A round mobile robot needs the front left quarter of its upper body closed, between a skirt that ends 205 mm above the floor and the top of the deck at 359 mm. Measured from the middle of the base, x forward, the body is a circle of 279.5 mm radius with flats at y = ±258, and the corners between them are rounded to a radius of 130 mm; the neighbouring covers meet this one at y = 0 and x = 65. The deck is 6 mm thick, its edge lies 8 mm inside that outline, and it has 4.6 mm holes at radius 249, at 18° and 58° from straight ahead. A tongue on the skirt stands up to 211 mm high, 3.3 mm inside the outline. A laser scanner at x = 212, y = 0, with a case 60 mm square that ends 264 mm above the floor, looks out level at 280 mm, to 110° on each side. The cover must come off outward with the deck in place, and takes knocks from furniture. Ten are needed a year.

Ten curved shells a year don't justify a mould, and the scanner's groove is an undercut, so the cover is printed in PA12 powder and painted. The wall is 3 mm.

The scanner looks through a slit 16 mm high, from the front seam back to x = 135. Its far end is about 221 mm from the scanner, so the beam's middle may tilt by 2° before it touches an edge. Seen from the scanner, that end lies 110.3° from straight ahead, and the middle of the outermost beam passes it by about 1 mm. A beam is several millimetres wide, so the end cuts into this one, and the scanner may take the cover for an obstacle. Before the cover is printed, the slit must be taken back to x = 130, where the beam's middle passes by almost 5 mm; the model still ends it at x = 135. The slit lies at the bottom of a groove about 31 mm deep, out of reach of a flat wall that the robot bumps into.

The slit leaves the lower band joined to the upper one only behind x = 135. The skirt's tongue, 0.3 mm inside the wall, keeps that band's lower edge from being pushed in. Nothing backs its upper edge at the slit, about 60 mm higher, and a knock can bend it towards the scanner's case, 3 mm away. Push the first cover there by hand before the others are printed; if it touches the scanner, ribs are no sure help, since the band bends along its whole free length of some 250 mm. The scanner's steel shelf is 15 mm wider than the case on each side; a steel angle screwed on there, up to 270 mm above the floor and 1 mm behind the band, must then stop it.

Two lugs, 14 mm thick, reach under the deck and take 4.2 mm tapping screws from above. With these out, nothing hooks over the deck, and the cover pulls straight off. A rim fills the step to the deck's edge with 0.5 mm of play. It is solid with the wall right up to the top, and the edge's rounding of 4 mm runs over both. The wall alone ends 3 mm inside the outline, within that rounding: a rim whose top millimetre started behind it, at 4.2 mm, would leave a groove 1.2 mm wide and 1 mm deep beside a sharp edge, and a flat-topped one from 3 mm would stand 0.13 mm above the rounding.

The part in CadQuery (millimetres):

```python
"""Front left cover."""

import math
import cadquery as cq

PILOT = 0.78  # hole for a tapping screw, over its diameter
BASE_R, BASE_W, BASE_H, BASE_CORNER = 279.5, 516, 359, 130  # a circle with two flats
WAIST_Z = 205
COVER_SEAM_X = 65
COVER_WALL = 3
COVER_GAP = 0.5
COVER_EDGE = 4
GROOVE = [(285, 250), (249, 268), (247, 291), (285, 322)]  # the scanner's groove: radius and height
GROOVE_X, SCAN_Z, SCAN_SLIT, SCAN_SLIT_X = 34, 280, 16, 135
DECK_T = 6
DECK_RIM = 8
COVER_LUGS = ((249, 18), (249, 58))  # radius and angle
DECK_Z = BASE_H - DECK_T


def polar(r, angle):
    return (r * math.cos(math.radians(angle)), r * math.sin(math.radians(angle)))


def block(x0, x1, y0, y1, z0, z1):
    return cq.Workplane("XY", origin=(x0, y0, z0)).box(x1 - x0, y1 - y0, z1 - z0, centered=False)


def base_plan(inset, z):
    """The front half of the plan, its corners rounded between the circle and the flats."""
    flat = BASE_W / 2 - inset
    cy = BASE_W / 2 - BASE_CORNER
    cx = math.sqrt((BASE_R - BASE_CORNER) ** 2 - cy**2)
    angle = math.degrees(math.atan2(cy, cx))
    jx, jy = polar(BASE_R - inset, angle)
    dx, dy = polar(BASE_CORNER - inset, (90 + angle) / 2)
    return (
        cq.Workplane("XY", origin=(0, 0, z))
        .moveTo(0, -flat)
        .lineTo(cx, -flat)
        .threePointArc((cx + dx, -cy - dy), (jx, -jy))
        .threePointArc((BASE_R - inset, 0), (jx, jy))
        .threePointArc((cx + dx, cy + dy), (cx, flat))
        .lineTo(0, flat)
        .close()
    )


def cover_body(inset, top):
    """The white upper body; with an inset, the room inside it."""
    profile = [(r - inset, z + inset * (1 if k > 1 else -1)) for k, (r, z) in enumerate(GROOVE)]
    reach = [
        (GROOVE_X - inset, 257 - inset),
        (130, 246 - inset),
        (300, 240),
        (300, 330),
        (150, 326 + inset),
        (GROOVE_X - inset, 296 + inset),
    ]
    groove = (
        cq.Workplane("XZ")
        .polyline(profile)
        .close()
        .revolve(360, (0, 0, 0), (0, 1, 0))
        .intersect(cq.Workplane("XZ").polyline(reach).close().extrude(300, both=True))
    )
    bottom = WAIST_Z + COVER_GAP - inset
    body = base_plan(inset, bottom).extrude(top - bottom)
    if not inset:
        body = body.faces(">Z").edges("not <X").fillet(COVER_EDGE)
    return body.cut(groove)


def lugs(spots, z0, z1):
    """Lugs that reach in from a cover's wall."""
    reach = cq.Workplane("XY")
    for r, a in spots:
        lug = (
            cq.Workplane("XY", origin=(0, 0, z0))
            .center(*polar(r + 20, a))
            .slot2D(40 + 16, 16, a)
            .extrude(z1 - z0)
        )
        reach = reach.add(lug)
    return base_plan(1, z0).extrude(z1 - z0).intersect(reach.combine())


# the room ends level with the deck's underside, which leaves the rim round the deck
cover = (
    cover_body(0, BASE_H)
    .cut(cover_body(COVER_WALL, DECK_Z))
    .cut(base_plan(DECK_RIM - COVER_GAP, DECK_Z).extrude(DECK_T))
    .union(lugs(COVER_LUGS, DECK_Z - 14, DECK_Z))
    .intersect(block(COVER_SEAM_X + COVER_GAP, 300, COVER_GAP / 2, 300, 0, 400))
    .cut(block(SCAN_SLIT_X, 300, 0, 300, SCAN_Z - SCAN_SLIT / 2, SCAN_Z + SCAN_SLIT / 2))
)

screw_holes = (
    cq.Workplane("XY", origin=(0, 0, DECK_Z))
    .pushPoints([polar(r, a) for r, a in COVER_LUGS])
    .circle(PILOT * 4.2 / 2)
    .extrude(-12)
)

result = cover.cut(screw_holes)
```
